We need a cap that closes the top of a cryocooler's drive block and holds the upper guide bush of a moving rod.

Take heights from the block's top face. The block has a 36 mm bore, 15 mm deep, with a 14 mm rod hole in its floor, and four M8 threads at ±20 mm both ways. The rod is 12 mm thick. Its end travels between +13 and +38 mm, once a second. The plastic bush is 20 mm outside and 27 mm long, and the rod must fill it even at its lowest point. A groove along the bush's bore, 3 mm wide and 1.2 mm deep, lets helium pass the rod, so that none is shut in above it. Side load on the bush is up to 54 N.

The space inside holds helium at 8 bar, and at most 19 bar. A hood sits 68 mm above the face. The block's own bolt heads, 18 mm across, stand at ±34 and ±44 mm. Quantity is 300 a year.

The rod's lowest point fixes the bush: its top can be no higher than 13 mm above the face. So the cap reaches down into the block with a 14 mm spigot and holds the bush from -14 to +13 mm.

The bush goes into a 20 mm bore from below. Above it the hole narrows to 14 mm, and the block's floor lies 1 mm below, so the bush cannot work its way out even if its press fit loosens.

Over the bush rises a 32 mm dome, hollow up to 40 mm, which leaves the rod 2 mm at the top of its stroke.

A groove in the spigot squeezes a 2.5 mm O-ring cord to 2 mm. At 19 bar the cap is pushed up with 1.9 × 1,018 = 1.9 kN, or 480 N for each M8 screw. The body is turned from 304 bar, 74 mm across, and clears the bolt heads by 9.6 mm.

The part in build123d (millimetres):

```python
"""Top cap."""

from math import radians, tan
from build123d import *

def corners(u, v):
    return [(-u, -v), (u, -v), (u, v), (-u, v)]


CLEAR = {3: 3.4, 4: 4.5, 5: 5.5, 6: 6.6, 8: 9, 12: 13}
gland_w, gland_h = 3.4, 2  # radial groove for a 2.5 cord
spigot_play = 0.08
lead_l = 1.5
lead_h = lead_l * tan(radians(30))  # lead-in for O-rings
cap_d, cap_t, dome_d, dome_h = 74, 19, 32, 44
cap_screws = corners(20, 20)
cap_bore, cap_spigot_l, rod_room_d, dome_wall = 36, 14, 14, 4
bush_d = 20
bush_l = 27
DOWN = (Align.CENTER, Align.CENTER, Align.MAX)
CUT = Mode.SUBTRACT


def step(d, z0, z1, mode=Mode.ADD):
    with Locations((0, 0, (z0 + z1) / 2)):
        Cylinder(d / 2, abs(z1 - z0), mode=mode)


def rim(d, z):
    return [e for e in edges().filter_by(GeomType.CIRCLE) if abs(e.radius - d / 2) < 1e-4 and abs(e.arc_center.Z - z) < 1e-4]


def groove(root_d, outer_d, z, width):
    with BuildSketch(Plane.XZ) as section:
        with Locations((root_d / 2, z)):
            Rectangle((outer_d - root_d) / 2, width, align=(Align.MIN, Align.CENTER))
    revolve(section.sketch, Axis.Z, mode=CUT)


def spigot(bore, root, tip, *grooves, play=spigot_play):
    """A spigot with a lead-in and O-ring grooves."""
    r, lead = (bore - play) / 2, lead_l if tip > root else -lead_l
    with BuildSketch(Plane.XZ) as section:
        Polygon((0, root), (r, root), (r, tip - lead), (r - lead_h, tip), (0, tip), align=None)
    revolve(section.sketch, Axis.Z)
    for z in grooves:
        groove(bore - 2 * gland_h, bore, z, gland_w)


def drilled(d, depth):
    Cylinder(d / 2, depth, align=DOWN, mode=CUT)


def seal_bore(d, depth):
    drilled(d, depth)
    Cone(d / 2, d / 2 + lead_h, lead_l, align=DOWN, mode=CUT)


def through(d, places):
    with Locations(*places):
        Hole(d / 2)


def underside(z):
    return Locations(Location((0, 0, z), (180, 0, 0)))


with BuildPart() as p:
    step(cap_d, 0, cap_t)
    step(dome_d, cap_t, dome_h)
    chamfer(rim(cap_d, cap_t) + rim(dome_d, dome_h), 1)
    spigot(cap_bore, 0, -cap_spigot_l, -cap_spigot_l / 2)
    with underside(-cap_spigot_l):
        seal_bore(bush_d, bush_l)
    step(rod_room_d, 0, dome_h - dome_wall, CUT)
    through(CLEAR[8], cap_screws)

result = p.part
```
